Two of these go into every anchor bow roller. One is the pivot of a folding arm, and the other is the stop that the arm lies on.

- Each pin crosses a steel frame with two parallel walls, 2.5 mm thick and 91 mm over their outsides, through 6.6 mm holes.
- The pivot also passes through 6.6 mm holes in the arm, which must turn freely.
- Worst load, on the stop: 300 N at each side, 38 mm from the pin's middle.
- It must not walk out sideways, and it should have a little end play, up to 1 mm.
- Assemblers fit it by hand from one side, after the frame is painted.
- Fresh water.
- 24,000 a year.

The stop is the harder case. Its load acts about 6 mm from the middle of the wall, so 300 x 6.2 = 1.9 N m bends a 6.35 mm pin at 74 MPa. Plain C10C wire is enough.

A headed or threaded pin would do, but a straight pin with two grooves takes a standard DIN 6799 ring at each end and can go in from either side. The grooves start 0.35 mm outside the walls, and each 0.7 mm ring can shift 0.1 mm in its groove, which gives about 0.9 mm of end play in all. Each is 0.8 mm wide and 4.97 mm across, so that it comes to size once zinc plated. A land of 1.9 mm stands beyond it.

With 24,000 a year, cold forming the wire and rolling the grooves wastes far less steel and time than turning. The ends are 0.15 mm thinner, so that the grooves can be rolled to depth, and 0.5 mm chamfers lead the pin through the holes. Barrel plating suits a small, plain piece.

The model, in OpenSCAD:

```openscad
// Hinge pin.

$fn = 96;

PIN_D = 6.35;
SMALL_RING = [5, 11, 0.7];
// the grooves are wider and smaller by this, and are DIN 6799 once plated
GROOVE_PLAY = 0.1;
GROOVE_UNDER = 0.03;
END_PLAY = 0.35;
PIN_LAND = 1.9;
PIN_CHAMFER = 0.5;
PIN_PILOT = 0.15;  // the ends are thinner by this, so that the grooves can be rolled to depth
NOSE_W = 45.5;

// The flanks of an E-ring's groove, from the pin's middle.
function groove_at(ring, half_span) = [
    half_span + END_PLAY,
    half_span + END_PLAY + ring[2] + GROOVE_PLAY
];

module pin(d, ring, half_span) {
    flanks = groove_at(ring, half_span);
    inner = flanks[0];
    outer = flanks[1];
    end = outer + PIN_LAND;
    end_r = (d - PIN_PILOT) / 2;
    groove_r = (ring[0] - GROOVE_UNDER) / 2;

    // half of the outline, from the tip to the middle land
    half = [
        [0, end],
        [end_r - PIN_CHAMFER, end],
        [end_r, end - PIN_CHAMFER],
        [end_r, outer],
        [groove_r, outer],
        [groove_r, inner],
        [d / 2, inner]
    ];

    rotate_extrude()
        polygon(concat(
            half,
            [for (i = [len(half) - 1 : -1 : 0]) [half[i][0], -half[i][1]]]
        ));
}

pin(PIN_D, SMALL_RING, NOSE_W);
```
